Our ward robot has a rounded bump on top of its head, part of its friendly outline. People will also lean on it, as it is the highest point: allow for 200 N straight down. 1,000 a year.

It stands on the head's plastic shell, which is flat enough there to count as a plane and ends 22.6 mm ahead of the bump's centre. The shell is 2.5 mm thick and has one 3.8 mm hole at the bump's centre, reached from inside by a 2.9 × 9.5 mm tapping screw. Nothing else holds it, and no fixing may show.

It may rise up to 40 mm from the shell. Disinfectant wipes pass over it every day, so leave no ledge or gap that collects dirt.

One screw from inside and nothing to see outside: that suggests a hollow dome with a boss in its middle, moulded in ABS.

The dome is a cap of a sphere, 44 mm across, so that it stays on the shell, and 16 mm high, with a 3.5 mm wall. A hand slides off it without meeting an edge, and a cloth wipes it in one pass. Its rim must close on the shell, but the screw pulls only on the boss. If the two were level, a boss moulded 0.1 mm too long would hold the rim 0.1 mm off and leave a gap for dirt. So the boss starts 0.2 mm above the rim. The screw then closes the rim first and bends the flat shell up to the boss after it, so that the boss still takes its share of a leaning hand.

With the shell drawn up to the boss, a leaning hand presses on boss and rim together instead of flattening the dome. The boss is 6 mm across at its end, over a 3.8 mm hole, so 17 mm² bear: 200 / 17 = 12 MPa even if it takes the whole load, well within ABS.

After the shell's 2.5 mm, the screw has 7 mm of thread in the 2.3 mm pilot hole. The boss widens a little toward the dome, which lets it leave the mould. Where they meet, its wall is 2.1 mm thick. On a dome of 2 mm it would sink a dimple into the top as it cools, and show where the fixing is. A boss's wall should be at most about 60% of the wall it stands on, so the dome is 3.5 mm thick. Being round, the piece can't be fitted the wrong way.

CAD program (CadQuery, mm):

```python
"""Crown."""

import math
import cadquery as cq

CORE_DRAFT = 0.6
CROWN_D = 44
CROWN_H = 16
CAP_WALL = 3.5  # the boss's wall is 60% of it, and sinks no dimple into the top
BOSS_START = 0.2  # above the rim, so that the screw closes the rim first
PILOT = {2.2: 1.7, 2.9: 2.3, 3.5: 2.8}  # pilot holes for tapping screws


def tan(degrees):
    return math.tan(math.radians(degrees))


def peg(at, length, d, draft):
    """A round of diameter d at its start that widens by its draft along its way."""
    cone = cq.Solid.makeCone(d / 2, d / 2 + length * tan(draft), length, cq.Vector(*at))
    return cq.Workplane(obj=cone)


def boss(at, length, d, hole):
    """A cored screw boss, from its free end toward the wall that it stands on."""
    return peg(at, length, d, CORE_DRAFT).cut(peg(at, length, hole, -CORE_DRAFT))


def dome(d, height, wall=0.0):
    """A cap of a sphere on z = 0."""
    radius = (d * d / 4 + height * height) / (2 * height)
    upper = cq.Workplane("XY").box(2 * d, 2 * d, 2 * height, centered=(True, True, False))
    return (
        cq.Workplane("XY", origin=(0, 0, height - radius))
        .sphere(radius - wall)
        .intersect(upper)
    )


d = CROWN_D
height = CROWN_H

room = dome(d, height, CAP_WALL).cut(boss((0, 0, BOSS_START), height, 6, PILOT[2.9]))
result = dome(d, height).cut(room)
```
